Two upright steel plates, each 6 mm thick, form the side frame of a tracked vehicle and must stay 74 mm apart between their inner faces, since the links that swing between them have only 0.2 mm of side play at each end. Three spacers a frame, six a vehicle and 360 a year, hold that distance under a clamp of about 8 kN at each end, from an M6 screw through a 6.6 mm hole in the plate; the edge of a swinging plate passes 10.3 mm from the axis of the tightest one, and mud and water reach them all.

Length is what matters here: an error of a few tenths would pinch the links or let them rattle. A solid bar faced to 74 mm gives that directly, where a tube with a through bolt would need a longer bolt and leave a cavity for water.

I take 14 mm round bar in free-cutting steel, as it is only turned, drilled and tapped. This steel rusts readily, so the spacer is painted like the frame, with its end faces and threads masked to keep the 74 mm true. Its radius of 7 mm clears the swinging plate by 3.3 mm. Inside the 0.5 mm chamfer, and round the plate's 6.6 mm hole, the end face bears on 99 mm², so the clamp presses on it with 81 MPa.

Each end has an M6 thread 12 mm deep, drilled to 16. A 16 mm screw through the 6 mm plate uses 10 mm of it and cannot bottom. Both ends are alike, so the spacer goes in either way round.

CAD program (CadQuery, mm):

```python
"""Truss spacer."""

import math
import cadquery as cq

TRUSS_IN = 37
PIN_TAP = 12
PIN_DRILL = 16
SPACER_D = 14


def section(*points):
    """Half section (radius, z) of a turned piece."""
    return cq.Workplane("XZ").polyline(points).close()


def blind(tap, core, thread, depth, top=0, way=-1):
    """Half section of a blind tapped hole with its drill point."""
    point = depth + core / 2 / math.tan(math.radians(70))
    return section(*[(r, top + way * z) for r, z in [(0, 0), (tap / 2, 0), (tap / 2, thread), (core / 2, thread), (core / 2, depth), (0, point)]])


spacer = (
    cq.Workplane("XY")
    .circle(SPACER_D / 2)
    .extrude(TRUSS_IN, both=True)
    .faces("<Z or >Z")
    .edges()
    .chamfer(0.5)
)
for end in (-1, 1):
    hole = blind(6, 5, PIN_TAP, PIN_DRILL, end * TRUSS_IN, -end)
    spacer = spacer.cut(hole.revolve(360, (0, 0, 0), (0, 1, 0)))

result = spacer
```
